A recess in a water bath's control panel holds the safety knob, a lamp and the mains switch. Its floor needs a wipeable face for their markings, which also hides two screw heads.

The floor is flat over 87.5 × 53.5 mm, with a small radius up to the walls. From its centre, the knob's spindle comes through a 10 mm hole at (-21.5, -9). The lamp's flange, 10 across, sits at (-21.5, 14), and the switch's flange, 25 × 31, at (19.5, -2). Both flanges must rest on the floor itself. The countersunk heads are 9 across, 14 to either side of the spindle and 0.1 below the floor. The knob's skirt turns 1.5 above the floor. Expect splashes and mild soap; 3,000 a year.

This face must be thin enough to pass under the knob, yet stiff enough not to sink into the countersinks. Polyester film 0.5 mm thick does both and leaves 1 mm below the skirt. It resists soap and water. Adhesive on the back holds it, and a steel-rule die cuts outline and openings together.

At 87 × 53 with 2 mm corners it stays 0.25 mm inside the flat floor, so its edges do not climb the radius and peel. The lamp's opening is 10.4 mm and the switch's 25.4 × 32.1. Both parts therefore seat on the floor, not on the film, and their snaps hold at the right depth. The spindle's hole is 10 mm, like the one beneath. The film runs unbroken over both screw heads.

The model, in build123d:

```python
"""Pocket label. The centre of the recess's floor is at x = 63, y = 57, and the film's back lies on z = 0."""

from build123d import *

FILM = 0.5
POCKET_AT = (63, 57)
LABEL = (87, 53, 2)
LABEL_ROOM = 3.4
LABEL_LAMP = 10.4
SPINDLE_HOLE = 10
KNOB_AT, PILOT_AT, ROCKER_AT, ROCKER_CUT = (41.5, 48), (41.5, 71), (82.5, 55), (22, 28.7)


def pocket_holes(lamp, room, mode):
    for place, d in ((KNOB_AT, SPINDLE_HOLE), (PILOT_AT, lamp)):
        with Locations(place):
            Circle(d / 2, mode=mode)
    with Locations(ROCKER_AT):
        Rectangle(ROCKER_CUT[0] + room, ROCKER_CUT[1] + room, mode=mode)


with BuildPart() as label:
    with BuildSketch():
        with Locations(POCKET_AT):
            RectangleRounded(*LABEL)
        pocket_holes(LABEL_LAMP, LABEL_ROOM, Mode.SUBTRACT)
    extrude(amount=FILM)

result = label.part
```
